- The piece joins a robot's shin to its knee joint and to the link that drives it.
- Datum: centre of the knee axis; z along it, -x down the shin.
- Joint: 6.35 mm shaft in a fork with cheeks 17.2 mm apart and 31 mm over all, rounded to 8.5 mm about the axis. A bronze washer, 14 mm across and 1 mm thick, goes on each side.
- Swing: 37.5° each way from square to the fork, whose floor lies 17.5 mm from the axis.
- Sensor: its bracket stands 13.5 mm out from the cheek on the lever's side. It is 20 mm wide and reaches 14.5 mm from the axis along the fork.
- Shin: 13 mm tube with a 12.5 mm end, which stops 7 mm from the axis. A 3 mm pin crosses it along y, 14 mm from the axis.
- Drive: 267 N along a link, on a pivot 30 mm from the axis at z = 20. The link is nearly square to the shin in mid-swing, and 43° off at one end. Its slot is 6.8 mm wide, its pin 4 mm.
- Stumble: 199 N along z at the ankle, 165 mm from the axis.
- Dry floor, indoors. Two a year.

The drive runs 20 mm to one side of the shin, outside the fork, so the lever has to climb. I mill hub, socket and lever from one piece of 7075-T6.

The hub is 16 mm wide with the washers half sunk, leaving 0.1 mm a side. A round boss, 16 mm across, passes between the cheeks and takes the shin in a socket 14 mm deep, bonded and pinned. In the stumble its mouth sees 199 × 0.144 = 29 N m, about 115 MPa if the boss carries it alone.

A post rises from a flat on the boss, starting 15 mm from the axis, beyond the cheeks. At the end of the swing it passes the sensor's bracket by 20 × sin 52.5° - 5 - 10 = 0.9 mm. On it stands a lever 6 mm thick, whose underside clears the cheek's outer plane by 1.5 mm. At the post's foot the drive bends it with 267 N × 12 mm = 3.2 N m, about 49 MPa in mid-swing, and twists it by as much again. With the link 43° off, the same moment also bends the post the thin way, and its corner over the socket's mouth sees 36 + 45 = 81 MPa. The alloy yields at about 500. A lined bush takes the link's pin.

CAD program (CadQuery, mm):

```python
"""Middle knee."""

import math

import cadquery as cq

WASHER_SUNK = 0.5
PLAY = 0.05
LEAD = 0.4
SEAT = 6.32  # the hub's seat is up to 0.03 tight on the h6 shaft in a knee
WASHER = 14
HUB_R = 8.5
HUB_W = 16
TUBE_D = 16
KNEE_SOCKET = 14
SPIGOT_D = 13
PIN_D = 3
PIN_IN = 7
BUSH_SEAT = 5.5
BUSH_LEAD = 0.3
TONGUE = 6
LEVER_TIP = 5
KNEE_RISE = 20  # the middle and rear knee cylinders lie this far above their femurs
LEVER = 30
TIBIA_D = 13
KNEE_NECK = 9.5
KNEE_POST = 20
KNEE_MOUTH = 21
SEAT_CUT = 0.5  # a tibia is turned at least this much smaller for its socket


def tibia_seat(d):
    return min(d - SEAT_CUT, SPIGOT_D)


def rims(part, d):
    """The round edges of this diameter."""
    return part.edges("%CIRCLE").filter(lambda e: abs(e.radius() - d / 2) < 1e-3)


def make_raised_knee(tibia_d):
    """A short hub with a round socket for the tibia. Its lever stands on a post on the socket's flat top."""
    arm, r = LEVER, TUBE_D / 2
    slope = 2 * math.atan2(LEVER_TIP, r)

    # The shaft's seat and the thrust washers' recesses
    recess = WASHER + 2 * PLAY
    hub = (
        cq.Workplane("XY")
        .moveTo(0, -HUB_R)
        .lineTo(-KNEE_NECK, -HUB_R)
        .lineTo(-KNEE_NECK, HUB_R)
        .lineTo(0, HUB_R)
        .threePointArc((HUB_R, 0), (0, -HUB_R))
        .close()
        .extrude(HUB_W / 2, both=True)
        .faces(">Z")
        .workplane(origin=(0, 0, 0))
        .cboreHole(SEAT, recess, WASHER_SUNK)
        .faces("<Z")
        .workplane(origin=(0, 0, 0))
        .hole(recess, WASHER_SUNK)
    )
    hub = rims(hub, SEAT).chamfer(LEAD)

    # The socket for the tibia
    left, right = ((side * r * math.sin(slope), r * math.cos(slope)) for side in (-1, 1))
    neck = (
        cq.Workplane("YZ", origin=(-KNEE_NECK, 0, 0))
        .moveTo(*right)
        .lineTo(LEVER_TIP, r)
        .lineTo(-LEVER_TIP, r)
        .lineTo(*left)
        .threePointArc((0, -r), right)
        .close()
        .extrude(KNEE_NECK - KNEE_MOUTH)
    )
    knee = (
        hub.union(neck)
        .faces("<X")
        .workplane(origin=(0, 0, 0))
        .hole(tibia_seat(tibia_d) + PLAY, KNEE_SOCKET)
        .faces("<X")
        .edges(cq.selectors.RadiusNthSelector(0))
        .chamfer(LEAD)
    )

    # The hole for its spring pin
    pin = cq.Workplane("XZ", origin=(PIN_IN - KNEE_MOUTH, 0, 0)).circle(PIN_D / 2).extrude(TUBE_D, both=True)
    knee = knee.cut(pin)

    # The lever on its post, and the seat of the lever's bush
    under = cq.Workplane("XY", origin=(-KNEE_MOUTH - arm, 0, -TONGUE / 2)).box(
        arm, TUBE_D, KNEE_RISE, centered=(False, True, False)
    )
    lever = (
        cq.Workplane("XY", origin=(-(KNEE_POST + arm) / 2, 0, r))
        .slot2D(arm - KNEE_POST + 2 * LEVER_TIP, 2 * LEVER_TIP)
        .extrude(KNEE_RISE + TONGUE / 2 - r)
        .cut(under)
        .faces(">Z")
        .workplane(origin=(-arm, 0, 0))
        .hole(BUSH_SEAT, TONGUE)
    )
    lever = rims(lever, BUSH_SEAT).chamfer(BUSH_LEAD)
    return knee.union(lever)


result = make_raised_knee(TIBIA_D)
```
